This is the load-carrying frame of a server tray. A 2.5 inch drive hangs in it, held by two fixed pegs on the right and a hinged clip on the left.

Datum in mm: x right, y back, z up.
- Drive: x -19.05 to 50.8, y 46.65 to 147.1, z 3 to 18. Its socket pushes forward or pulls back with 60 N.
- Fixed pegs: 2.2 across, y 56.5 and 133.1, z 6.
- Clip: 3 mm pin along y at x -30.5, z 19.2; clip ends at y 47.5 and 141.1. It stops against faces at z 18.7 (right of x -22.2) and z 26.2 (left). Its springs press up on the latter.
- Support the upturned drive's left edge during loading.
- Rails with 0.2 strips bear at x -51 and 51.8; M3 screws at y 17 and 118.6, z 9.35. Round its screws, the right rail has recesses 4.3 across, out to x 52.8, and its strip has holes to match.
- Top limit: z 27.5.
- Conducts static; 100,000 a year.

The frame takes plugging thrust, constant spring load and earth current, so it is sheet steel: 0.8 galvanised DX51D from a progressive die, with inside bends of one thickness.

The section steps up on the left to make room for the clip. Three ears fold down from the step with 3.2 holes for the pin. The right flange lies against the drive's side and has 2.15 holes into which the pegs press.

A tab, 14 wide, folds down just ahead of the drive, its face at y 46.6, and shares the plugging thrust with the pegs. Two dimples, 0.7 deep, reach z 18 and support the drive's left edge while it is loaded.

Sheet of 0.8 holds under two pitches of M3, so extruded collars add 1.0 and give 1.8, or 3.6 pitches. Those on the right point away from the drive. Beads, 0.6 high, stiffen the floor round its large window.

CAD program (CadQuery, mm):

```python
"""Adapter."""

import math

import cadquery as cq

HALF = 101.6 / 2
PLUG_Y, BASE_Z = 147.1, 3
SCREW_YS = (PLUG_Y - 28.5 - 101.6, PLUG_Y - 28.5)
SPARE_Y, SCREW_Z = SCREW_YS[1] - 41.6, BASE_Z + 6.35
DRIVE_L = 100.45
DRIVE_H = 15
PEG_YS, PEG_Z = (PLUG_Y - 90.6, PLUG_Y - 14), BASE_Z + 3
T, TAB_ROOT, TAB_R = 0.8, 2.5, 2
FLANGE_X = {-1: -HALF, 1: HALF + T}
ADAPTER_L, STEP_X, STEP_Z = 141.2, -23.4, 27
SEATS, SEAT_D, SEAT_H = [(-18.3, 47.8), (-18.3, 135)], 1.5, 0.7  # two dimples hold the drive's holes level with the pegs on the clip
ROOF_Z = BASE_Z + DRIVE_H + SEAT_H
FLOOR_Z = ROOF_Z + T
LEFT_FLANGE_Z, RIGHT_FLANGE_Z = 13.2, 12.2
LEFT_LUGS = [(y, SCREW_Z - 4) for y in (*SCREW_YS, SPARE_Y)]
RIGHT_LUGS = [*((y, SCREW_Z - 3.6) for y in SCREW_YS), *((y, PEG_Z - 2.8) for y in PEG_YS)]  # lugs for screws and fixed pegs
LUG_W = 9
WINDOW = [(-17.3, 49, 3), (4, 49, 6), (18, 54, 6), (42, 54, 3), (42, 130, 3), (-17.3, 130, 3),
          (-17.3, 109, 2), (-20, 106, 2), (-20, 85, 2), (-17.3, 82, 2)]
SLOT_YS, SLOT_X, SLOT_Z = ((41, 59), (74, 112)), 49.4, 16.6
STOP_XS, STOP_Y, STOP_END_Z = (8.3, 22.3), PLUG_Y - DRIVE_L - 0.05 - T / 2, 5.5
STOP_WINDOW = (6.3, 24, STOP_Y - 15, STOP_Y + 1.9)
EAR_XS, EAR_END_Z, EAR_WINDOW = (-37, -26.7), 15.4, (-39.5, -25.5, 45.1, 76.5)
EAR_YS = (47, 74.6, ADAPTER_L + 1.5 * T)
BEAD_W, BEAD_H = 2, 0.6
BEADS = [((-13.8, 137), (45.2, 137)), ((45.2, 53), (45.2, 117)), ((27, 50.6), (41.3, 50.6))]  # the angled bead is broken at its corner
COLLAR_H, THREAD_D = 1, 3  # collars tapped M3, which the screws engage by three pitches or more
HINGE_X = -30.5
HINGE_Z = 19.2
HINGE_HOLE = 3.2
PEG_HOLE = 2.15


def outline(corners):
    """A polygon of (u, v) or (u, v, radius) corners."""
    points = [c[:2] for c in corners]
    face = cq.Sketch().polygon([*points, points[0]])
    for u, v, *radius in corners:
        if radius:
            face = face.reset().vertices(cq.NearestToPointSelector((u, v, 0))).fillet(radius[0])
    return face.reset()


def box_corners(u0, u1, v0, v1, *radius):
    return [(u0, v0, *radius), (u1, v0, *radius), (u1, v1, *radius), (u0, v1, *radius)]


def prism(corners, plane, amount):
    """The outline extruded from the plane."""
    return plane.placeSketch(outline(corners)).extrude(amount)


def across(x):
    return cq.Workplane("YZ", origin=(x, 0, 0))


def facing(y):
    return cq.Workplane("XZ", origin=(0, y, 0))


def level(z):
    return cq.Workplane("XY", origin=(0, 0, z))


def bore(plane, spots, d, depth):
    return plane.pushPoints(spots).circle(d / 2).extrude(depth)


def tab(xs, y, root, top, end):
    """A tab bent down at y from a plate whose upper face is at top; root is the side (1 or -1) where the plate lies."""
    inner, outer = y + root * T / 2, y - root * T / 2
    section = [(y + TAB_ROOT * root, top), (outer, top, 2 * T), (outer, end),
               (inner, end), (inner, top - T, T), (y + TAB_ROOT * root, top - T)]
    return prism(section, across(xs[0]), xs[1] - xs[0]).faces("<Z").edges("|Y").fillet(TAB_R)


def flange_edge(z, lugs):
    """The free edge of a flange as (y, z) corners, front to rear."""
    edge = [(0, z, 1)]
    for y, low in sorted(lugs):
        edge += [(y - LUG_W / 2, z, 1), (y - LUG_W / 2, low, 2), (y + LUG_W / 2, low, 2), (y + LUG_W / 2, z, 1)]
    return edge + [(ADAPTER_L, z, 1)]


# The bent sheet as (x, z) corners: upper side from left to right, then back along the lower side
ADAPTER_SECTION = [
    (-HALF, LEFT_FLANGE_Z + 2), (-HALF, STEP_Z, 2 * T), (STEP_X + T / 2, STEP_Z, 2 * T),
    (STEP_X + T / 2, FLOOR_Z, T), (HALF + T, FLOOR_Z, 2 * T), (HALF + T, RIGHT_FLANGE_Z + 2),
    (HALF, RIGHT_FLANGE_Z + 2), (HALF, ROOF_Z, T), (STEP_X - T / 2, ROOF_Z, 2 * T),
    (STEP_X - T / 2, STEP_Z - T, T), (T - HALF, STEP_Z - T, T), (T - HALF, LEFT_FLANGE_Z + 2),
]


def rib(z, start, end):
    """A rib pressed up from the level z, with sides at 45 degrees."""
    (x0, y0), (x1, y1) = start, end
    foot = BEAD_W + 2 * BEAD_H
    return (
        cq.Workplane("XY", origin=((x0 + x1) / 2, (y0 + y1) / 2, z))
        .slot2D(math.hypot(x1 - x0, y1 - y0) + foot, foot, math.degrees(math.atan2(y1 - y0, x1 - x0)))
        .extrude(BEAD_H, taper=45)
    )


def dimple(x, y, z):
    """A dimple pressed down from the level z."""
    return cq.Workplane(obj=cq.Solid.makeCone(
        SEAT_D / 2 + SEAT_H, SEAT_D / 2, SEAT_H, cq.Vector(x, y, z), cq.Vector(0, 0, -1)))


adapter = prism(ADAPTER_SECTION, facing(ADAPTER_L), ADAPTER_L)
for x, z, lugs in ((-HALF, LEFT_FLANGE_Z, LEFT_LUGS), (HALF, RIGHT_FLANGE_Z, RIGHT_LUGS)):
    adapter = adapter.union(prism([(0, z + 2), *flange_edge(z, lugs), (ADAPTER_L, z + 2)], across(x), T))
for window in (WINDOW, box_corners(*STOP_WINDOW, 0.5)):
    adapter = adapter.cut(prism(window, level(ROOF_Z), T))
adapter = adapter.cut(prism(box_corners(*EAR_WINDOW, 0.5), level(STEP_Z), -T))
for ys in SLOT_YS:
    adapter = adapter.cut(prism(box_corners(SLOT_X, HALF + 2, *ys, 0.5), level(SLOT_Z), 4))

adapter = adapter.union(tab(STOP_XS, STOP_Y, 1, FLOOR_Z, STOP_END_Z))
for y, root in zip(EAR_YS, (-1, 1, -1)):
    adapter = adapter.union(tab(EAR_XS, y, root, STEP_Z, EAR_END_Z))
adapter = adapter.cut(bore(facing(0), [(HINGE_X, HINGE_Z)], HINGE_HOLE, -PLUG_Y))

for start, end in BEADS:
    adapter = adapter.union(rib(FLOOR_Z, start, end)).cut(rib(ROOF_Z, start, end))
for x, y in SEATS:
    adapter = adapter.union(dimple(x, y, ROOF_Z)).cut(dimple(x, y, FLOOR_Z))

# Tapped collars; those on the right point outward, away from the drive
screws = [(y, SCREW_Z) for y in SCREW_YS]
for x in (FLANGE_X[-1] + T, FLANGE_X[1]):
    adapter = adapter.union(bore(across(x), screws, THREAD_D + T, COLLAR_H))
adapter = adapter.cut(bore(across(-HALF), screws, THREAD_D, 2 * HALF + T + COLLAR_H))
adapter = adapter.cut(bore(across(HALF), [(y, PEG_Z) for y in PEG_YS], PEG_HOLE, T))

result = adapter
```
